Datum: centre of the holder's pocket, level with the tops of its ledges, Z up.

- **Job:** the rigid body of a laboratory sample. It carries a copper film stack under 0.001 mm thick on its top face, and must give those films the same ground as in an integrated circuit.
- **Pocket:** square, 10.2 to 10.5 mm across, with relieved corners.
- **Support:** two ledges whose inner edges lie at X = ±4.5 mm, Z = 0.
- **Clip:** underside at Z = 0.6 mm.
- **Seal:** a ring of 8 mm outside diameter, centred on the datum, presses on the top face. At least 0.5 mm of face must remain beyond it.
- **Load:** 4 N downwards at the centre, from probes.
- **Surroundings:** high vacuum, and one hour at 450 °C.
- **Surface:** top roughness 1 nm or less. The edges must carry no metal, which would short the film to the body.
- **Quantity:** 5,000 a year.

The films need the ground they have in an integrated circuit, so the body is single-crystal silicon. It also withstands the heat and vacuum.

The side is 10.0 ±0.1 mm. The largest part has 0.1 mm of total play in the tightest pocket. The smallest can shift 0.3 mm in the loosest, and still leaves 4.95 − 4.0 − 0.3 = 0.65 mm beyond the seal.

A standard 100 mm wafer sets the thickness at 0.525 ±0.020 mm, so the part passes under the clip without grinding. With 4 N midway between the ledges, the thinnest and narrowest part sees (4 × 9/4)/(9.9 × 0.505²/6) = 21 MPa averaged across its width. I allow 90 MPa.

The wafer is bought polished and already coated, then diced with a diamond saw. Cutting after coating leaves the edges as bare silicon. Straight cuts right across give a plain square with sharp corners, which the relieved pocket accepts.

The model, in FreeCAD:

```python
"""Chip. Square die with sharp, bare, diamond-sawn edges: back on z = 0, copper face up."""

import FreeCAD as App
import Part
from FreeCAD import Vector

SIDE = 10.0  # fits a 10 mm sample holder
THICKNESS = 0.525  # that of a SEMI M1 100 mm wafer

chip = Part.makeBox(SIDE, SIDE, THICKNESS, Vector(-SIDE / 2, -SIDE / 2, 0))

result = chip
Part.show(result)
```
